This part carries the wheel bearings of a robot mower's drive and fixes it to the chassis. Heights run from the mounting face toward the wheel.

- Chassis: three bosses, 9 x 8.5 mm, on a 54 mm circle; 4 x 14 mm screws from the wheel side; 2 mm gasket, squeezed by 0.5 mm.
- Ring gear: 36 mm across, entering 5.5 mm, true to the bearings. Eight end lugs, 3.2 wide and 1.1 high, radii 13.2 to 17.2, at ±18° from four square axes, one through a boss. Torque 4.5 Nm.
- Four 2.2 mm tapping screws on a 31.4 mm circle, midway between those axes, ending at 14.5.
- Carrier, 22.6 mm across, turning below 10.7.
- Bearings 22 x 7 at 10.7 and 23.2; 5.5 mm spacer between inner rings.
- Seal 22 x 4 at 30.5; hub's hexagon from 43.5.
- 300 N radially at 47.5; 110 N outward.
- Rain, 5 to 45 °C; 120,000 yearly.

Bearing seats in a wet, warm plastic part decide the material: glass-filled PBT hardly swells. I mould it along its axis, then bore the pilot, both bearing seats and the seal's seat in one chucking, because moulded seats stray too far. The bearings get 0.09 mm of grip and the ring gear 0.08 mm.

The shoulder between the bearings is 5.4 mm wide, 0.1 less than the spacer, so they are never set against each other. The outer bearing presses on its seat with 800 N / (22 × 7) = 5 MPa.

Each ear has a socket 7 mm deep. The 8.5 mm boss bottoms in it and leaves 1.5 mm for the gasket. A 4 mm floor takes the screw, and a tunnel from the wheel side lets it in.

A recess round the central boss avoids a solid block. Four posts in it hold the tapping screws, and four 1.9 mm ribs tie boss to rim. Eight pockets take the lugs with 0.03 mm of play at each flank.

The part in build123d (millimetres):

```python
"""Housing. z = 0 is the mounting face."""

from math import hypot, radians, tan
from build123d import *

BODY_D = 36
MOTOR_ANGLE = 30
LEAD_IN = 0.3
BARREL_D, BARREL_L, BARREL_DRAFT, RIM_WALL, EDGE_R = 42, 36, 1, 1.5, 0.4
EARS = 3
EAR_CIRCLE, EAR_W, EAR_WALL, EAR_BLEND = 54, 13.8, 1.7, 3
EAR_CROWN_Z, EAR_FOOT_Z, EAR_HOLLOW, EAR_CROWN_R = 15.5, 27.5, 0.7, 3
SOCKET_D, SOCKET_DEPTH = 9.4, 7  # a chassis boss of 9 x 8.5 bottoms in it, and leaves the gasket squeezed by 0.5
EAR_FLOOR, MOUNT_HOLE = 4, 4.3  # for a 4 x 14 thread-forming screw
BOSS_D, BOSS_END_Z = 26, 34.5
RING_SEAT_DEPTH, WEB, CARRIER_ROOM_D, SHOULDER_D = 5.5, 2.5, 23.6, 19.4
RIB_T, RIB_END_Z, POST_W, POST_END_Z = 1.9, 27, 4.4, 17.5
RING_GRIP = 0.08  # the ring gear is pressed into a pilot that runs true to the bearing seats
BEARING_GRIP = 0.09  # of which 35 K of warmth take back 0.04
PLANET_W = (4, 5.5, 7)
PLATE_T = (3.5, 3, 5)
END_FLOAT = 0.2
WASHER_T = 0.5
RING_Z = -10.5
LUG_W = 3.2
LUG_H = 1.1
LUG_DRAFT = 10
LUG_PLAY, LUG_RELIEF = 0.03, 0.15  # beside a lug, so that the ring seats on its face; at its ends and over its top
DOG_INNER_R, DOG_OUTER_R, DOG_SPREAD = 13.2, 17.2, 18  # the ring gear's eight end lugs sit in the housing and take the reaction torque, at 9 MPa
ADAPTER_L = 9
ADAPTER_Z = RING_Z - ADAPTER_L
TIE_CIRCLE = 31.4
TIE_PILOT = 1.8
TIE_PILOT_DEPTH = 10
BEARING_608 = (8, 12.5, 13.1, 22, 7)
SHAFT_D, _, _, SEAT_D, BEARING_W = BEARING_608
SPACER_L = 5.5
SHOULDER_PLAY = 0.1  # the housing's shoulder is so much narrower than the spacer, so that the bearings are never set against each other
CARRIER_BOSS_H = 0.5
SEAL_W = 4
SEAL_Z = BOSS_END_Z - SEAL_W
PLANET_Z = [ADAPTER_Z + WASHER_T + sum(PLANET_W[:k]) + sum(PLATE_T[:k]) + (2 * k + 1) * END_FLOAT for k in range(3)]
PLATE_Z = [z + w + END_FLOAT for z, w in zip(PLANET_Z, PLANET_W)]
INNER_BEARING_Z = PLATE_Z[2] + PLATE_T[2] + CARRIER_BOSS_H
OUTER_BEARING_Z = INNER_BEARING_Z + BEARING_W + SPACER_L
SHOULDER_Z = (INNER_BEARING_Z + BEARING_W, OUTER_BEARING_Z - SHOULDER_PLAY)
UP = (Align.CENTER, Align.CENTER, Align.MIN)
OUTWARD = (Align.MIN, Align.CENTER)


def slope(angle):
    return tan(radians(angle))


def half_section(points):
    """A closed (radius, z) outline, to be revolved about Z."""
    with BuildSketch(Plane.XZ) as section:
        Polygon(*points, align=None)
    return section.sketch


def lugs(angles, inner_r, outer_r, play, relief):
    """Drafted lugs of the ring gear's face, standing on z = 0; with play and relief, the pockets that take them."""
    with BuildPart() as row:
        with BuildSketch():
            with Locations(*(Rot(0, 0, angle) * Pos(inner_r - relief, 0) for angle in angles)):
                Rectangle(outer_r - inner_r + 2 * relief, LUG_W + 2 * play, align=OUTWARD)
        extrude(amount=LUG_H + relief, taper=LUG_DRAFT)
    return row.part


def housing_lugs(play=0, relief=0):
    return lugs([angle + side * DOG_SPREAD for angle in range(0, 360, 90) for side in (-1, 1)], DOG_INNER_R, DOG_OUTER_R, play, relief)


def eared_outline(barrel_d):
    """The barrel with its three blended ears."""
    with BuildSketch() as outline:
        Circle(barrel_d / 2)
        with PolarLocations(EAR_CIRCLE / 4, EARS):
            SlotCenterToCenter(EAR_CIRCLE / 2, EAR_W)
        fillet([v for v in outline.vertices() if abs(hypot(v.X, v.Y) - barrel_d / 2) < 0.01 and abs(v.Y) > 1], EAR_BLEND)
    return outline.sketch


rear_r, seat_r, seal_r, shoulder_r, pocket_r = BARREL_D / 2, (SEAT_D - BEARING_GRIP) / 2, SEAT_D / 2, SHOULDER_D / 2, (BODY_D - RING_GRIP) / 2
front_r = rear_r - BARREL_L * slope(BARREL_DRAFT)
crown = Vector((EAR_CIRCLE + EAR_W) / 2 - EAR_CROWN_Z * slope(BARREL_DRAFT) + 0.1, EAR_CROWN_Z)
foot = Vector(rear_r - EAR_FOOT_Z * slope(BARREL_DRAFT) - 0.5, EAR_FOOT_Z + 0.5)
web_z = RING_SEAT_DEPTH + WEB
with BuildPart() as recess:
    revolve(half_section([(BOSS_D / 2 + (BOSS_END_Z - web_z) * slope(1), web_z), (front_r - RIM_WALL - (BARREL_L - web_z) * slope(0.6), web_z),
                          (front_r - RIM_WALL, BARREL_L), (0, BARREL_L), (0, BOSS_END_Z), (BOSS_D / 2, BOSS_END_Z)]), Axis.Z)
    for width, end_z, angle in ((POST_W, POST_END_Z, MOTOR_ANGLE + 45), (RIB_T, RIB_END_Z, MOTOR_ANGLE)):
        with BuildSketch(Plane.XY.offset(web_z)):
            with PolarLocations(TIE_CIRCLE / 2, 4, angle):
                Rectangle(10, width)
        extrude(amount=end_z - web_z, taper=0.6, mode=Mode.SUBTRACT)
with BuildPart() as housing:
    # Ears: hollow tunnels, swept down toward the wheel
    extrude(eared_outline(BARREL_D - 0.3), foot.Y, taper=BARREL_DRAFT)
    with BuildSketch(Plane.XZ) as sweep_down:
        with BuildLine():
            Polyline(foot, (0, foot.Y), (0, 0), (crown.X + 1, 0), crown)
            SagittaArc(crown, foot, EAR_HOLLOW)
        make_face()
        fillet(sweep_down.vertices().sort_by_distance(crown)[0], EAR_CROWN_R)
    revolve(axis=Axis.Z, mode=Mode.INTERSECT)
    with BuildSketch(Plane.XY.offset(SOCKET_DEPTH + EAR_FLOOR)):
        with PolarLocations(EAR_CIRCLE / 2 - 5, EARS):
            SlotCenterToCenter(10, EAR_W - 2 * EAR_WALL)
    extrude(amount=EAR_FOOT_Z, taper=-0.6, mode=Mode.SUBTRACT)
    # Barrel, with a ribbed recess round its central boss; its rim and the ears' mouths are rounded
    Cone(rear_r, front_r, BARREL_L, align=UP)
    mouths = [e for e in housing.edges() if e.geom_type not in (GeomType.LINE, GeomType.CIRCLE) and e.bounding_box().min.Z > SOCKET_DEPTH + EAR_FLOOR + 1]
    fillet([e for e in mouths if hypot(e.center().X, e.center().Y) > rear_r - 0.1], EDGE_R)
    add(recess.part, mode=Mode.SUBTRACT)
    fillet(housing.edges().group_by(Axis.Z)[-1], EDGE_R)
    # Pilot of the ring gear, seats of two 608 bearings and of the 12 x 22 lip seal
    revolve(half_section([(0, 0), (pocket_r + LEAD_IN, 0), (pocket_r, 2 * LEAD_IN), (pocket_r, RING_SEAT_DEPTH),
                          (CARRIER_ROOM_D / 2 + 0.1, RING_SEAT_DEPTH), (CARRIER_ROOM_D / 2, INNER_BEARING_Z - LEAD_IN), (seat_r, INNER_BEARING_Z + 2 * LEAD_IN),
                          (seat_r, SHOULDER_Z[0]), (shoulder_r, SHOULDER_Z[0]), (shoulder_r + 0.1, SHOULDER_Z[1]),
                          (seat_r, SHOULDER_Z[1]), (seat_r, SEAL_Z - 2 * LEAD_IN), (seal_r, SEAL_Z), (seal_r, BOSS_END_Z - 2 * LEAD_IN),
                          (seal_r + LEAD_IN, BOSS_END_Z), (0, BOSS_END_Z)]), Axis.Z, mode=Mode.SUBTRACT)
    with Locations(Location((0, 0, RING_SEAT_DEPTH), (0, 0, MOTOR_ANGLE))):
        add(housing_lugs(LUG_PLAY, LUG_RELIEF), mode=Mode.SUBTRACT)
    with Locations((0, 0, RING_SEAT_DEPTH)), PolarLocations(TIE_CIRCLE / 2, 4, MOTOR_ANGLE + 45):
        Cone(TIE_PILOT / 2 + 0.05, TIE_PILOT / 2 - 0.05, TIE_PILOT_DEPTH, align=UP, mode=Mode.SUBTRACT)
    # Chassis face: three sockets and screw holes, PCD 54
    with PolarLocations(EAR_CIRCLE / 2, EARS):
        Cone(SOCKET_D / 2, SOCKET_D / 2 - SOCKET_DEPTH * slope(1), SOCKET_DEPTH, align=UP, mode=Mode.SUBTRACT)
        Cylinder(MOUNT_HOLE / 2, SOCKET_DEPTH + EAR_FLOOR, align=UP, mode=Mode.SUBTRACT)

result = housing.part
```
